This panel closes the left end of a machine's base; ten a year. The opening is 280 mm wide and 85 mm high, framed by 20 mm aluminium profiles. Each has a slot facing inward, 6.2 mm wide at its mouth and 6 mm deep. A 20 mm corner cube without slots fills each corner outside the opening.

A 20 x 20 mm cross rail runs out through the panel's plane, directly under the top profile. Its centre is 70 mm from the front edge of the opening.

The panel goes in from above before the top profile and the cross rail, which come down together, and must stay put without screws. The machine shakes 9 times a second, so nothing may buzz. It is seen from the side, indoors, and takes only knocks from carrying.

The slots can hold the panel on all four sides, so it needs no fixings. I use 5 mm ABS sheet: it is stiff enough to stand in a slot, and leaves 1.2 mm at the slot's mouth for a bed of silicone against buzzing. It is routed with a 2 mm cutter, because a laser would melt its edges and drive poisonous fumes out of the ABS.

The outline is 290 x 95 mm. It reaches 5 mm into each side slot and 4 mm into the top one, short of their floors, so the frame can close without the panel jamming. At the bottom it goes the full 6 mm and stands on the slot's floor.

All four corners are cut back, 0.5 mm clear of the cubes. The cut-backs' inner corners are drawn sharp, but the cutter leaves a 1 mm radius in them, which still clears the cubes' edges by 0.3 mm. The cross rail gets a notch 21 mm wide from the top edge, which leaves 0.5 mm on either side and below. The notch's inner corners have a 1 mm radius, so that no crack starts there.

CAD program (CadQuery, mm):

```python
"""Side panel. Notched for the cross rail.
The origin is the middle of the opening's lower edge; the front is toward -X, and +Y is up."""

import cadquery as cq

PROFILE = 20
SLOT_DEPTH = 6
POST_L = 85
FRONT_Y, BACK_Y = -90, 230
PANEL_T = 5
PANEL_IN_TOP, PANEL_IN_SIDE = 4, 5  # how far the panels reach into the slots
SIDE_RAIL_L = BACK_Y - FRONT_Y - 2 * PROFILE
MID_Y = (FRONT_Y + BACK_Y) / 2


def panel_outline(span):
    """A panel between two posts, with its corners cut back round the cubes."""
    x, low, high = span / 2 - 0.5, 0.5, POST_L - 0.5
    right = [(x, -SLOT_DEPTH), (x, low), (span / 2 + PANEL_IN_SIDE, low), (span / 2 + PANEL_IN_SIDE, high), (x, high), (x, POST_L + PANEL_IN_TOP)]
    return right + [(-u, v) for u, v in reversed(right)]


span = SIDE_RAIL_L
notches = [-MID_Y]

notch_cutter = (
    cq.Workplane("XY")
    .pushPoints([(x, POST_L) for x in notches])
    .rect(PROFILE + 1, 2 * PROFILE + 1)
    .extrude(PANEL_T)
    .edges("|Z")
    .fillet(1)
)

panel = (
    cq.Workplane("XY")
    .polyline(panel_outline(span))
    .close()
    .extrude(PANEL_T)
    .cut(notch_cutter)
)

result = panel
```
